Children press command tiles onto this board, the working surface of a classroom coding station, so it offers ten by ten studs on a 16 mm pitch, each 10.4 mm across and 2.4 mm high, on a deck 8 mm above its lower rim. Measured from its centre, it sits on studs of the same size: four groups of 2 x 2 centred at x and y = ±64 mm, whose blocks leave 96 mm clear between them, and four single studs at x = ±8 mm, y = 56 and 72 mm; it must pull off these by hand, and a tower's face stands 80.1 mm behind the centre. It takes 50 N from a hand every day and now and then 200 N from a child kneeling on its middle, and 20,000 are needed a year.

The knee decides the section. Half the load, 100 N, acts 48 mm from the middle, which makes 4,800 N·mm.

I mould the board in ABS with a 2 mm deck and nine 1.2 mm webs each way. The second moment is about 1,320 mm⁴ and the mean stress at the rim 23 N/mm², against a yield near 40. Deck and outer walls alone would reach about 75. The webs therefore run from rim to rim, straight through the tubes, which are cored by four pockets each so that they don't become solid lumps.

Tubes of 12.28 mm and ribs on the walls pinch the studs below with 0.05 mm interference. Both have a 0.3 mm lead-in and end 0.2 mm above the rim, so the rim is what lands. The outline is 159.8 mm square, which leaves 0.2 mm to the tower. Upright faces have 0.5° of draft, except the studs and the lowest 2.2 mm of the ribs, which are straight.

CAD program (FreeCAD, mm):

```python
"""Board."""

import math
import FreeCAD as App
import Part
from FreeCAD import Vector

PITCH = 16
GAP = 0.2  # every outline is this much under its grid size
CORNER_R = (PITCH - GAP) / 2
PLATE_H = 8
EDGE_R = 0.6
STUD_D = 10.4
STUD_BORE = 8.2
STUD_H = 2.4
STUD_EDGE_R = 0.3
EASE = 0.15  # broken edges
DRAFT = 0.5  # upright faces lean by this, except the studs and the ribs' gripping length
SLOPE = math.tan(math.radians(DRAFT))
WALL = 1.5
RIB = 1.1
BOARD_DECK, BOARD_WEB = 2, 1.2  # for a kneeling child
GRIP = 0.05  # interference on a stud's diameter; it needs studs, ribs and tubes tuned in their tools to 0.01
GRIP_Z = 0.2  # tubes and ribs end this far above the rim
LEAD_IN = 0.3
ROOT_R = 0.4  # inside corners
TUBE_D = PITCH * math.sqrt(2) - STUD_D  # before its grip
GRID = 10

UP = Vector(0, 0, 1)


def centred(count):
    """Positions along one axis of the grid, centred on the origin."""
    return [(k - (count - 1) / 2) * PITCH for k in range(count)]


def edges_at(shape, z):
    """The edges of a shape's flat top at height z."""
    return [e for e in shape.Edges if e.CenterOfMass.z > z - 0.01]


def outline(columns, rows, inset=0, z=0):
    """Plan of a block on the stud grid: a rounded rectangle."""
    radius = CORNER_R - inset
    x = (columns * PITCH - GAP) / 2 - CORNER_R
    y = (rows * PITCH - GAP) / 2 - CORNER_R
    return Part.Wire([
        Part.makeCircle(radius, Vector(x, y, z), UP, 0, 90),
        Part.makeLine(Vector(x, y + radius, z), Vector(-x, y + radius, z)),
        Part.makeCircle(radius, Vector(-x, y, z), UP, 90, 180),
        Part.makeLine(Vector(-x - radius, y, z), Vector(-x - radius, -y, z)),
        Part.makeCircle(radius, Vector(-x, -y, z), UP, 180, 270),
        Part.makeLine(Vector(-x, -y - radius, z), Vector(x, -y - radius, z)),
        Part.makeCircle(radius, Vector(x, -y, z), UP, 270, 360),
        Part.makeLine(Vector(x + radius, -y, z), Vector(x + radius, y, z)),
    ])


def drafted_block(columns, rows, inset, height, edge_r):
    """A block that narrows upward by the draft, with its top edge rounded."""
    lower = outline(columns, rows, inset)
    upper = outline(columns, rows, inset + height * SLOPE, height)
    block = Part.makeLoft([lower, upper], True, True)
    return block.makeFillet(edge_r, edges_at(block, height))


def stud():
    ring = Part.makeCylinder(STUD_D / 2, STUD_H).cut(Part.makeCylinder(STUD_BORE / 2, STUD_H))
    outer = max(edges_at(ring, STUD_H), key=lambda e: e.Length)
    ring = ring.makeFillet(STUD_EDGE_R, [outer])
    inner = min(edges_at(ring, STUD_H), key=lambda e: e.Length)
    return ring.makeChamfer(EASE, [inner])


def grip_post(diameter, top):
    """The outside of a tube between studs, with a lead-in; the draft tightens it as a stud goes in."""
    r = diameter / 2
    root = r + (top - GRIP_Z - LEAD_IN) * SLOPE
    side = Part.makePolygon([
        Vector(0, 0, top),
        Vector(0, 0, GRIP_Z),
        Vector(r - LEAD_IN, 0, GRIP_Z),
        Vector(r, 0, GRIP_Z + LEAD_IN),
        Vector(root, 0, top),
        Vector(0, 0, top),
    ])
    return Part.Face(side).revolve(Vector(0, 0, 0), UP, 360)


def tube_bore(diameter, depth):
    """The room in a tube: four kite-shaped pockets between the webs, whose flats thicken the wall toward these"""

    def kite(inset, z):
        near = BOARD_WEB / 2 + inset
        r = diameter / 2 - inset / math.cos(math.pi / 8)  # to a corner of the octagon
        far = r - near * math.tan(math.pi / 8)
        corner = r / math.sqrt(2)
        return Part.makePolygon([
            Vector(near, near, z),
            Vector(far, near, z),
            Vector(corner, corner, z),
            Vector(near, far, z),
            Vector(near, near, z),
        ])

    pocket = Part.makeLoft([kite(0, 0), kite(depth * SLOPE, depth)], True, True)
    return [pocket.rotated(Vector(0, 0, 0), UP, angle) for angle in (0, 90, 180, 270)]


def grip_rib(grip, top):
    """A rib from the wall at +x to the stud at the origin."""
    tip, root = (STUD_D - grip) / 2, CORNER_R - WALL / 2

    def section(growth, z):
        x0, x1, y = tip - growth, root + growth, RIB / 2 + growth
        return Part.makePolygon([
            Vector(x0, -y, z),
            Vector(x1, -y, z),
            Vector(x1, y, z),
            Vector(x0, y, z),
            Vector(x0, -y, z),
        ])

    upper = Part.makeLoft([section(0, STUD_H), section((top - STUD_H) * SLOPE, top)], True, True)
    side = Part.makePolygon([
        Vector(tip, -RIB / 2, STUD_H),
        Vector(tip, -RIB / 2, GRIP_Z + LEAD_IN),
        Vector(tip + LEAD_IN, -RIB / 2, GRIP_Z),
        Vector(root, -RIB / 2, GRIP_Z),
        Vector(root, -RIB / 2, STUD_H),
        Vector(tip, -RIB / 2, STUD_H),
    ])
    lower = Part.Face(side).extrude(Vector(0, RIB, 0))
    return upper.fuse(lower).removeSplitter()


def rib_places(columns, rows):
    """One place wherever a stud faces a wall."""
    xs = centred(columns)
    ys = centred(rows)
    sides = [((xs[-1], y), 0) for y in ys] + [((x, ys[-1]), 90) for x in xs] + [((xs[0], y), 180) for y in ys] + [((x, ys[0]), 270) for x in xs]
    return [App.Placement(Vector(*at, 0), App.Rotation(UP, angle)) for at, angle in sides]


def web(span, top):
    """A web along y, from wall to wall."""
    half = (span * PITCH - GAP - WALL) / 2
    foot = BOARD_WEB / 2
    head = foot + (top - GRIP_Z) * SLOPE
    section = Part.makePolygon([
        Vector(-foot, -half, GRIP_Z),
        Vector(foot, -half, GRIP_Z),
        Vector(head, -half, top),
        Vector(-head, -half, top),
        Vector(-foot, -half, GRIP_Z),
    ])
    return Part.Face(section).extrude(Vector(0, 2 * half, 0))


columns = GRID
rows = GRID
height = PLATE_H
deck = BOARD_DECK
edge = EDGE_R
grip = GRIP

ceiling = height - deck
post = grip_post(TUBE_D + grip, ceiling)  # tubes that webs brace have no radius at the root
bore = tube_bore(TUBE_D + grip - 2 * RIB, ceiling)

body = drafted_block(columns, rows, 0, height, edge)
# The room that a core leaves: drafted, and rounded at its end
body = body.cut(drafted_block(columns, rows, WALL, ceiling, ROOT_R))

rib = grip_rib(grip, ceiling)
ribs = [rib.transformed(place.toMatrix()) for place in rib_places(columns, rows)]

# unbroken from rim to rim, through the tubes
web_y = web(rows, ceiling)
web_x = web(columns, ceiling).rotated(Vector(0, 0, 0), UP, 90)
webs = [web_y.translated(Vector(x, 0, 0)) for x in centred(columns - 1)]
webs += [web_x.translated(Vector(0, y, 0)) for y in centred(rows - 1)]

tubes = [Vector(x, y, 0) for x in centred(columns - 1) for y in centred(rows - 1)]
posts = [post.translated(at) for at in tubes]
body = body.multiFuse(ribs + webs + posts).removeSplitter()
body = body.cut([pocket.translated(at) for at in tubes for pocket in bore])

knob = stud()
studs = [knob.translated(Vector(x, y, height)) for x in centred(columns) for y in centred(rows)]
body = body.multiFuse(studs).removeSplitter()

result = body
Part.show(result)
```
